- The first gear of an arm joint's drive, on the shaft of a bought gearmotor.
- All distances are from the gearmotor's mounting face.
- Motor shaft: 6 mm, with a flat 2.5 mm from its axis that begins at 6.5 mm and runs to the end at 20 mm. The gearhead's bearings must not take a pressing force.
- The motor's 12 mm boss ends at 6 mm. An encoder bracket begins at 11 mm.
- Mating wheel: brass, 60 teeth, module 0.5, 20° pressure angle, no profile shift, face from 6.5 to 10.3 mm, axis 20 mm away.
- Peak torque 0.22 N·m, reversing at every spoonful, in grease.
- 40 pieces a year.

At 20 mm centres a 60-tooth wheel of module 0.5 leaves 20 teeth for the pinion, 11 mm over the tips. It makes three turns for each of the wheel's, so it is the harder material of the pair: 42CrMo4. Its teeth carry 0.22 N·m / 5 mm = 44 N.

It runs from 6.2 to 10.6 mm, so it covers the wheel's face at both ends and stays clear of boss and bracket.

The bore is a D of 6.03 mm, broached after drilling. The 0.03 mm of play is for retaining compound, because a press fit would load the gearhead. The flat carries the torque, and the compound takes up the play at each reversal. A countersink at the motor's end seats on the step where the shaft's flat begins, which sets the position along the shaft.

About 1.4 mm of steel remains between bore and tooth roots. The teeth are hobbed.

CAD program (CadQuery, mm):

```python
"""Motor pinion. Its axis is Z; the gearmotor's mounting face lies at z = -12, and the shaft points to -Z."""

import math
import cadquery as cq


def tip_d(gear):
    module, teeth, shift = gear
    return module * (teeth + 2 + 2 * shift)


EDGE, FINE_EDGE = 0.3, 0.2  # lead-ins
BOND = 0.03
PRESSURE_ANGLE, BACKLASH = 20, 0.04
MOTOR_PINION = (0.5, 20, 0)  # module, teeth, shift
MOTOR_SHAFT = 6
MOTOR_FLAT = 2.5
MOTOR_STEP = 6.5
MOTOR_BORE = (MOTOR_SHAFT + BOND, MOTOR_FLAT + BOND / 2)
MOTOR_PLATE_X = (-17, -12)
MOTOR_PINION_X = (-22.6, MOTOR_PLATE_X[1] - MOTOR_STEP + EDGE)


def d_shape(plane, d, flat):
    """The section of a D-shaft, with its flat toward +X."""
    half_flat = math.sqrt((d / 2) ** 2 - flat**2)
    return (
        plane.moveTo(flat, -half_flat)
        .lineTo(flat, half_flat)
        .threePointArc((-d / 2, 0), (flat, -half_flat))
        .close()
    )


def gear_outline(plane, gear):
    """Involute teeth, a little higher than the blank; one tooth stands on +X."""
    m, teeth, shift = gear
    pitch_r = m * teeth / 2
    alpha = math.radians(PRESSURE_ANGLE)
    base_r, root_r, out_r = pitch_r * math.cos(alpha), pitch_r - m * (1.25 - shift), pitch_r + m * (1.05 + shift)
    half_tooth = (math.pi / 2 + 2 * shift * math.tan(alpha)) / teeth - BACKLASH / 2 / pitch_r + math.tan(alpha) - alpha
    radii = [base_r + (out_r - base_r) * (k / 4) ** 2 for k in range(5)]

    def flank(tooth, side, r):
        roll = math.acos(min(base_r / r, 1))
        angle = 2 * math.pi * tooth / teeth + side * (half_tooth - math.tan(roll) + roll)
        return r * math.cos(angle), r * math.sin(angle)

    outline = plane.moveTo(*flank(0, -1, base_r))
    for k in range(teeth):
        outline = (
            outline.spline([flank(k, -1, r) for r in radii[1:]], includeCurrent=True)
            .lineTo(*flank(k, 1, out_r))
            .spline([flank(k, 1, r) for r in radii[-2::-1]], includeCurrent=True)
            .lineTo(*flank(k, 1, root_r))
            .lineTo(*flank(k + 1, -1, root_r))
            .lineTo(*flank((k + 1) % teeth, -1, base_r))
        )
    return outline.close()


def d_lead_in(d, edge, z):
    """The countersink of a D-bore: a lead-in, and the seat for the step of the shaft's flat."""
    return cq.Workplane(
        obj=cq.Solid.makeCone(d / 2 + edge, 0, d / 2 + edge, cq.Vector(0, 0, z), cq.Vector(0, 0, -1))
    )


length = MOTOR_PINION_X[1] - MOTOR_PINION_X[0]
base = cq.Workplane("XY", origin=(0, 0, MOTOR_PINION_X[0]))

blank = base.circle(tip_d(MOTOR_PINION) / 2).extrude(length).edges("%CIRCLE").chamfer(FINE_EDGE)
teeth = gear_outline(base, MOTOR_PINION).extrude(length)
bore = d_shape(base.workplane(offset=-1), *MOTOR_BORE).extrude(length + 2)

result = (
    blank.intersect(teeth)
    .cut(bore)
    .cut(d_lead_in(MOTOR_SHAFT, EDGE, MOTOR_PINION_X[1]))
)
```
